- Holds a joint module's rear motor bearing and its brake.
- Datum: the housing's seat face; "behind" is to the rear, angles run anticlockwise seen from there.
- Housing: 65 mm bore ahead, 86 mm recess behind, six M3 threads on a 75 mm circle from 15°. Three hold this part; three also hold the encoder bracket.
- Bearing 30 x 37 x 4, from 2 ahead to 2 behind, free to slide, with a 1 mm high wave spring (36.6 x 33.6, 25 N) behind it.
- Brake: 56 mm outside, seated 4 behind, three M2.5 screws on a 51 mm circle from 80°, 1.2 N m. Its hub, 32.4 mm across, turns inside.
- Encoder bracket: 64 mm bore, on the brake's face.
- A 2 mm pin at radius 35, 50° clocks housing and bracket.
- Leads pass at radius 30: three of 1.6 mm from 342° to 358°, and a pair at 160°.

Four things must share one axis here: housing, bearing, brake and bracket. A turned disc of 6061 does that, with its housing pilot and bearing seat cut in one chucking.

The flange is 84 across and 4 thick. A boss of 64.97 reaches 2 mm forward into the housing's bore. It holds the front of the bearing seat and makes the metal 6 mm deep under the brake screws, which need the thread. The seat is 37.01, so the outer ring can slide under its spring, and it ends in a 1 mm floor with a 34 mm bore that the spring pushes on and the hub clears by 0.8.

On the rear face one low rim, 1.5 high, does two jobs: its inside, 56, centres the brake and its outside, 63.97, the bracket.

Two notches run in from the edge to radius 26.5, 18 wide for the phase leads and 10 for the pair. Being open, they let leads with plugs on be laid in from the side.

CAD program (build123d, mm):

```python
"""Carrier.

A station (..._AT) is a depth behind the joint's output face; the housing's seat face is at 64.
The solid's z = 0 is the front of the boss, 2 ahead of that seat face, and z points to the rear.
"""

import math
from build123d import *

EDGE = 0.3
LEAD_IN = 0.5
PILOT_PLAY = 0.03
CLEARANCE = {2: 2.4, 2.5: 2.9, 3: 3.4}
THERMISTOR_ANGLE = 160
REAR_BEARING, REAR_BEARING_AT = (30, 37, 4), 62  # 6706
WAVE_SPRING = (33.6, 36.6, 1)
CARRIER_AT = 64
CARRIER_PILOT_D = 65
RIBS = 6
RIB_ANGLE = 15
RIB_CIRCLE = 75
RIB_ANGLES = [RIB_ANGLE + k * 360 / RIBS for k in range(RIBS)]
CARRIER_ANGLES, LEG_ANGLES = RIB_ANGLES[0::2], RIB_ANGLES[1::2]
CARRIER_D, CARRIER_T, CARRIER_BORE, CARRIER_RIM_D, CARRIER_RIM = 84, 4, 34, 64, 1.5
NOTCH_R, NOTCH_CORNER, CARRIER_NOTCHES = 26.5, 3.5, ((350, 18), (THERMISTOR_ANGLE, 10))  # angle, width
DOWEL_D = 2
DOWEL_R = 35
DOWEL_ANGLE = 50
BRAKE_AT = CARRIER_AT + CARRIER_T
BRAKE_D = 56
BRAKE_SCREWS = 3
BRAKE_CIRCLE = 51
BRAKE_ANGLE = 80


def polar(r, angle):
    return (r * math.cos(math.radians(angle)), r * math.sin(math.radians(angle)))


REAR_SEAT_D = REAR_BEARING[1] + 0.01
WAVE_SPRING_AT = REAR_BEARING_AT + REAR_BEARING[2]
CARRIER = [
    (REAR_SEAT_D, REAR_BEARING_AT, LEAD_IN), (CARRIER_PILOT_D - PILOT_PLAY, REAR_BEARING_AT, LEAD_IN), (CARRIER_PILOT_D - PILOT_PLAY, CARRIER_AT),
    (CARRIER_D, CARRIER_AT, EDGE), (CARRIER_D, BRAKE_AT, EDGE), (CARRIER_RIM_D - PILOT_PLAY, BRAKE_AT),
    (CARRIER_RIM_D - PILOT_PLAY, BRAKE_AT + CARRIER_RIM, EDGE), (BRAKE_D, BRAKE_AT + CARRIER_RIM, EDGE), (BRAKE_D, BRAKE_AT),
    (CARRIER_BORE, BRAKE_AT), (CARRIER_BORE, WAVE_SPRING_AT + WAVE_SPRING[2]), (REAR_SEAT_D, WAVE_SPRING_AT + WAVE_SPRING[2])]


def front_of(section):
    """The station of a turned piece's front end, which is its own z = 0."""
    return min(corner[1] for corner in section)


def corners(section, origin=None):
    """A half section as (radius, z) points, with its chamfers cut."""
    origin = front_of(section) if origin is None else origin
    spots = [(c[0] / 2, c[1] - origin) for c in section]
    points = []
    for k, spot in enumerate(spots):
        if len(section[k]) == 2:
            points.append(spot)
            continue
        for other in (spots[k - 1], spots[(k + 1) % len(spots)]):
            share = section[k][2] / math.dist(spot, other)
            points.append(tuple(a + (b - a) * share for a, b in zip(spot, other)))
    return points


def half_section(section, origin=None):
    return Face(Wire.make_polygon([(r, 0, z) for r, z in corners(section, origin)]))


def circle_of(diameter, count, start=0):
    return [polar(diameter / 2, start + k * 360 / count) for k in range(count)]


BRAKE_SPOTS = circle_of(BRAKE_CIRCLE, BRAKE_SCREWS, BRAKE_ANGLE)
CARRIER_SPOTS = [polar(RIB_CIRCLE / 2, a) for a in CARRIER_ANGLES]
LEG_SPOTS = [polar(RIB_CIRCLE / 2, a) for a in LEG_ANGLES]
DOWEL_SPOT = polar(DOWEL_R, DOWEL_ANGLE)


def cable_notches():
    with BuildSketch() as notches:
        for angle, width in CARRIER_NOTCHES:
            with PolarLocations(NOTCH_R, 1, angle):
                RectangleRounded(CARRIER_D / 2 + 7 - NOTCH_R, width, NOTCH_CORNER, align=(Align.MIN, Align.CENTER))
    return notches.sketch


notches = cable_notches()
with BuildPart() as carrier:
    revolve(half_section(CARRIER), Axis.Z)
    extrude(notches, BRAKE_AT + CARRIER_RIM - REAR_BEARING_AT, mode=Mode.SUBTRACT)
    with Locations(CARRIER_SPOTS + LEG_SPOTS):
        Hole(CLEARANCE[3] / 2)
    with Locations(BRAKE_SPOTS):
        Hole(2.5 / 2)
    with Locations(DOWEL_SPOT):
        Hole(DOWEL_D / 2)

result = carrier.part
```
